Nine of these stand out from the upper edges of a carrier's steel side walls, 2,700 a year in all. Each supports the floor of an upper cover and holds the recessed waist of the body at its outer end. Take the wall's outer face and its top edge as datum: the cover's floor lies level with the top edge and, at eight of the nine, has its M5 screw 40 mm out, and the waist's inner face is 73.5 mm out with its M5 screw 13 mm below the top. Someone leaning on the cover can put 500 N on the outer end, because the cover overhangs.

Two threads at right angles, a flat top and a flat end: a plain bar gives all of these. I saw 20 mm bright square bar in S235 to 73.5 mm and weld it to the wall.

At the wall, 500 N x 73.5 mm over 20³/6 = 1,333 mm³ is 28 MPa, so the size comes from the threads and not from strength. Both M5 holes are blind, tapped 11 mm deep and drilled to 13.4 mm. The one from the end stops 60 mm from the wall and so clears the one from above at 40 mm.

The holes are tapped after welding. The bar has no left or right hand, so one piece serves all nine places.

The part in CadQuery (millimetres):

```python
"""Waist bracket. Stands out from the top of a side wall: a cap floor lies on it, the waist is screwed to its end."""

import cadquery as cq

CAP_FOOT = 240
WAIST_Y = 265
PANEL_T = 1.5
RIB_T = 4
RIB_TOP = CAP_FOOT
BOX_Y = 186
WALL_Y = BOX_Y + RIB_T
BRACKET_BAR = 20
BRACKET_HOLE = 40
WAIST_SCREW_Z = 227
BRACKET_REACH = WAIST_Y - PANEL_T - WALL_Y
PITCH = {3: 0.5, 4: 0.7, 5: 0.8, 6: 1, 8: 1.25, 12: 1.75}

WAIST_SCREW = (BRACKET_REACH, 0, WAIST_SCREW_Z - RIB_TOP)


def blind_thread(work, d, depth):
    """Tapped so deep, and drilled three pitches deeper."""
    return work.cboreHole(round(d - PITCH[d], 1), d, depth, depth + 3 * PITCH[d])


bracket = cq.Workplane("XY", origin=(0, 0, -BRACKET_BAR)).box(
    BRACKET_REACH, BRACKET_BAR, BRACKET_BAR, centered=(False, True, False)
)
bracket = blind_thread(bracket.faces(">X").workplane(origin=WAIST_SCREW), 5, 11)
bracket = blind_thread(bracket.faces(">Z").workplane(origin=(BRACKET_HOLE, 0, 0)), 5, 11)

result = bracket
```
